- The left side of a hood that slides out from a robot cell to meet a machine. People should see the arm through it.
- Datum, with the hood drawn in: y from the cell's front, z from the floor.
- It fits inside a roof and a floor sheet that are rolled into a rear wall: inner faces at z = 231.9 and 2,051.3, rear at y = 1,647.7, inner bends of radius 127.7.
- The cabinet ends at y = 970.
- Two slide rails on its inner side carry it. Each has three M6 threads, at y = 1,170, 1,250 and 1,330, at z = 262.6 and 2,020.6.
- A 40 mm square post stiffens its front edge from outside.
- It moves 354 mm by hand, with half of a hood of about 43 kg on these rails.
- Coolant and chips. 100 a year.

The hood is pushed by hand, so weight counts. I cut the side from 2.28 mm DC01 and open most of it. It measures 643 x 1,819 mm. The rear corners have the bends' inner radius, 127.7, so the edge follows roof, rear wall and floor and can be welded all along. The front edge at y = 1,005 stays 35 mm behind the cabinet.

The window is 492 x 1,690 mm with corners of radius 70. Above and below it 65 mm of sheet remain, and the rails' screws sit in the middle of these strips, in six 6.6 mm holes. In front 87 mm remain, which leaves room for the post and the pane's edge.

Eight holes for M5 clinch nuts stand beside the window, four to a side. The pane is screwed on from outside and can be changed without opening the hood.

CAD program (FreeCAD, mm):

```python
"""Hood cheek. The hood's left side; drawn in the cell's y and z."""

import FreeCAD as App
import Part
from FreeCAD import Vector

SKIN = 2.28
SLAB = 15.88
CLEAR = {3: 3.4, 4: 4.5, 5: 5.5, 6: 6.6, 8: 9, 10: 11, 12: 13.5}  # clearance holes; a tapped hole is drawn at its thread's diameter
CLINCH = {4: (5.4, 7.9, 2), 5: (6.4, 8.7, 2), 6: (8.7, 11, 4)}  # self-clinching nuts give thin sheet its threads: hole, body, height
NUT_HOLE = {d: sizes[0] for d, sizes in CLINCH.items()}
CAB_D = 970
BASE_TUBE = (80, 80, 8)
LONG_TUBE = (80, 140, 8)
DECK = SLAB + BASE_TUBE[1] + LONG_TUBE[1]
GUARD = (555, 1945, 130, 75)
GUARD_Z = 1072.5
GUARD_TOP = GUARD_Z + GUARD[1] / 2
TRACK_HOLES = (-20, 60, 140)
GATE = (520, 1925, 130, 75)
GATE_Y = 1390
TUNNEL_TRACK_Y = 1190
HOOD_GAP = 4
HOOD_Y = (CAB_D + 35, GATE_Y + GATE[0] / 2)
HOOD_R = 130
HOOD_Z = (DECK - HOOD_GAP - SKIN, GUARD_TOP + HOOD_GAP + 2 * SKIN)
HOOD_MID = sum(HOOD_Z) / 2
HOOD_TRACK_Z = 879
HOOD_WINDOW, HOOD_PANE, HOOD_WINDOW_Y = (492, 1690, 70), (576, 1730, 90), 1338
HOOD_PANE_HOLES = [(s * (HOOD_PANE[0] / 2 - 18), z) for s in (-1, 1) for z in (-645, -215, 215, 645)]
SIDES = (-1, 1)


def upright(shape):
    return [e for e in shape.Edges if e.BoundBox.ZLength > SKIN / 2]


def rounded(w, h, r, centre=(0, 0)):
    plate = Part.makeBox(w, h, SKIN, Vector(centre[0] - w / 2, centre[1] - h / 2, 0))
    return plate.makeFillet(r, upright(plate))


def drill(shape, d, spots, deep=40):
    """Holes that reach so deep to both sides of their spots."""
    return shape.cut([Part.makeCylinder(d / 2, 2 * deep, Vector(x, y, -deep)) for x, y in spots])


def block(xs, ys, zs):
    return Part.makeBox(xs[1] - xs[0], ys[1] - ys[0], zs[1] - zs[0], Vector(xs[0], ys[0], zs[0]))


CHEEK_NUTS = [(HOOD_WINDOW_Y + u, HOOD_MID + v) for u, v in HOOD_PANE_HOLES]
CHEEK_SCREWS = [(TUNNEL_TRACK_Y + u, HOOD_MID + s * HOOD_TRACK_Z) for u in TRACK_HOLES for s in SIDES]

cheek = block((HOOD_Y[0], HOOD_Y[1] - SKIN), (HOOD_Z[0] + SKIN, HOOD_Z[1] - SKIN), (0, SKIN))
cheek = cheek.makeFillet(HOOD_R - SKIN, [e for e in upright(cheek) if e.CenterOfMass.x > HOOD_WINDOW_Y])
cheek = cheek.cut(rounded(*HOOD_WINDOW, centre=(HOOD_WINDOW_Y, HOOD_MID)))
cheek = drill(cheek, NUT_HOLE[5], CHEEK_NUTS)
cheek = drill(cheek, CLEAR[6], CHEEK_SCREWS)

result = cheek
Part.show(result)
```
